Behind a small robot's computer a USB lead, 3.4 mm thick, runs sideways across the deck and must be kept from swinging about; it may slide lengthwise. Users press it in from the rear with a thumb and pull it out again now and then.

Datum: the fixing point on the deck's top. The computer's sockets end 5.5 in front of it. Another USB plug passes overhead with its underside 14.9 up. The deck's rim is 8.8 behind. The deck is 5 thick, may be pocketed 1 deep, and can be drilled from below. Ten a year.

A ring with a 3.6 bore lets the 3.4 lead lie without being pinched. It opens to the rear through two jaws that narrow to 2.8 at 6 mm from the ring's middle, then flare to 4 as a lead-in at the deck's rim. The ring's middle is 9 up, so the upper jaw's tip, at 12.2, stays 2.7 under the plug overhead.

To pass the lead, the throat must open by 0.6. The stem stiffens the lower jaw, so most of this comes from the upper jaw and the ring behind it, both 1.2 thick. I estimate the strain at about 1 %, to be tested; PETG should stand that repeatedly. The clip is printed solid on its side, so the jaws bend along their layers and do not split between them.

The 7.5 x 4.6 stem sits 1 deep in a pocket, which keeps it from turning on one 2.2 mm thread-forming screw from below.

CAD program (FreeCAD, mm):

```python
"""Cable clip. A ring on a stem, with two jaws that taper to a throat and flare again. z = 0 lies on the deck's top."""

import math

import FreeCAD as App
import Part
from FreeCAD import Vector

PILOT_22 = 1.7
FOOT_SINK = 1
CLIP_W, CLIP_STEM, CLIP_Z, CLIP_BORE, CLIP_WALL = 7.5, 4.6, 9, 3.6, 1.2
CLIP_THROAT, CLIP_MOUTH = (6, 2.8), (10, 4)  # where, and how wide

(throat_y, throat), (mouth_y, mouth) = CLIP_THROAT, CLIP_MOUTH
bore_r = CLIP_BORE / 2
ring_r = bore_r + CLIP_WALL
stem_y = CLIP_STEM / 2
slope = (bore_r - throat / 2) / throat_y
turn = 2 * math.atan(slope)  # from the ring's top to where a jaw leaves it


def point(y, z):
    """A point of the profile, with z from the ring's centre."""
    return Vector(-CLIP_W / 2, y, CLIP_Z + z)


bore_low = point(bore_r * math.sin(turn), -bore_r * math.cos(turn))
bore_high = point(bore_r * math.sin(turn), bore_r * math.cos(turn))
ring_high = point(ring_r * math.sin(turn), ring_r * math.cos(turn))
stem_top = point(-stem_y, -math.sqrt(ring_r**2 - stem_y**2))

# stem and lower jaw
lower = Part.makePolygon([
    stem_top,
    point(-stem_y, -CLIP_Z - FOOT_SINK),
    point(stem_y, -CLIP_Z - FOOT_SINK),
    point(stem_y, -ring_r + slope * stem_y),
    point(throat_y, -throat / 2 - CLIP_WALL),
    point(mouth_y, -mouth / 2 - CLIP_WALL),
    point(mouth_y, -mouth / 2),
    point(throat_y, -throat / 2),
    bore_low,
])
bore = Part.Arc(bore_low, point(-bore_r, 0), bore_high).toShape()
# upper jaw
upper = Part.makePolygon([
    bore_high,
    point(throat_y, throat / 2),
    point(mouth_y, mouth / 2),
    point(mouth_y, mouth / 2 + CLIP_WALL),
    point(throat_y, throat / 2 + CLIP_WALL),
    ring_high,
])
ring = Part.Arc(ring_high, point(-ring_r, 0), stem_top).toShape()

profile = Part.Wire(lower.Edges + [bore] + upper.Edges + [ring])
clip = Part.Face(profile).extrude(Vector(CLIP_W, 0, 0))
clip = clip.cut(Part.makeCylinder(PILOT_22 / 2, 6.2, Vector(0, 0, -FOOT_SINK)))

result = clip
Part.show(result)
```
